Above and below each end of a lifting carriage, a 40 mm roller runs on the end face of a guide tube. Please design its bracket, which is also the carriage's hard stop.

Datum is the roller's centre; "beyond" means away from the carriage's middle height. The bracket is welded to the outer face of the carriage's end plate. That face lies 7.1 mm toward the carriage, and the plate's edge is 40 to 45 mm back from the roller. The roller is 21 mm wide, stands 7 mm clear of the bracket's side on an M12 stud, and needs 3 mm of adjustment square to the guide's face, 1.5 mm either way from the datum. The frame's stop face must be met 25 mm beyond the centre, before the roller touches anything.

Loads: 620 N on the roller if the machine hits its buffers, and 2,900 N on the stop if the lift motor stalls. 960 a year.

One piece of 9.53 mm S235 plate does both jobs. A head 28 mm wide surrounds the stud, and its nose stands 25 mm beyond the centre, 5 mm past the roller's rim, so steel meets steel first.

From the head a leg 16 mm deep runs 100 mm back and stands edge-on against the end plate. That gives at least 55 mm of overlap for fillet welds on both sides.

The roller's push bends the leg where the end plate begins: 620 N x 45 mm = 28 N m on 407 mm³, about 69 MPa. The roller's middle is 22.3 mm beside the plate's, so the push also twists the leg with 13.8 N m, about 40 MPa of shear. Together that is at most 98 MPa, and S235 yields at 235. The stop load runs almost straight down the leg; at the slot, 2,900 N on 119 mm² is 24 MPa, and on the nose's flat, 6 mm wide between its rounded corners, it is 51 MPa.

The slot is 12.5 mm wide with 3 mm of travel, 1.5 mm toward the guide and 1.5 mm away from it. Laser cutting gives the slot and the nose from the same zero, so every lug has its stop at the same distance from its roller.

The model, in CadQuery:

```python
"""Roller lug. About its roller. The leg lies on the end plate; the nose is the lift's steel stop."""

import cadquery as cq

GUIDE_TUBE_H = 40
PLATE = 9.53
END_PLATE_T = 7.94
GUIDE_Y = 570
CARRIAGE_Y = 595
ROLLER_D = 40
ROLLER_PLAY = 0.05
ROLLER_HOLE = 12.5
ROLLER_SET = 3
END_ROLLER_Y = GUIDE_Y + GUIDE_TUBE_H / 2 + ROLLER_D / 2 + ROLLER_PLAY
LUG_R, LUG_NOSE, LUG_LEG, LUG_LEG_W = 14, 25, 100, 16

inner = CARRIAGE_Y + END_PLATE_T - END_ROLLER_Y
result = (
    cq.Workplane("XY")
    .polyline([(-LUG_R, LUG_NOSE), (-LUG_R, -LUG_R), (inner, -LUG_NOSE), (inner, -LUG_LEG), (inner + LUG_LEG_W, -LUG_LEG),
               (inner + LUG_LEG_W, -LUG_NOSE), (LUG_R, -LUG_R), (LUG_R, LUG_NOSE)])
    .close()
    .extrude(PLATE)
    .edges("|Z").edges(">Y").fillet(LUG_R - 3)
    .faces(">Z").workplane(origin=(0, 0, 0))
    .slot2D(ROLLER_SET + ROLLER_HOLE, ROLLER_HOLE)
    .cutThruAll()
)
```
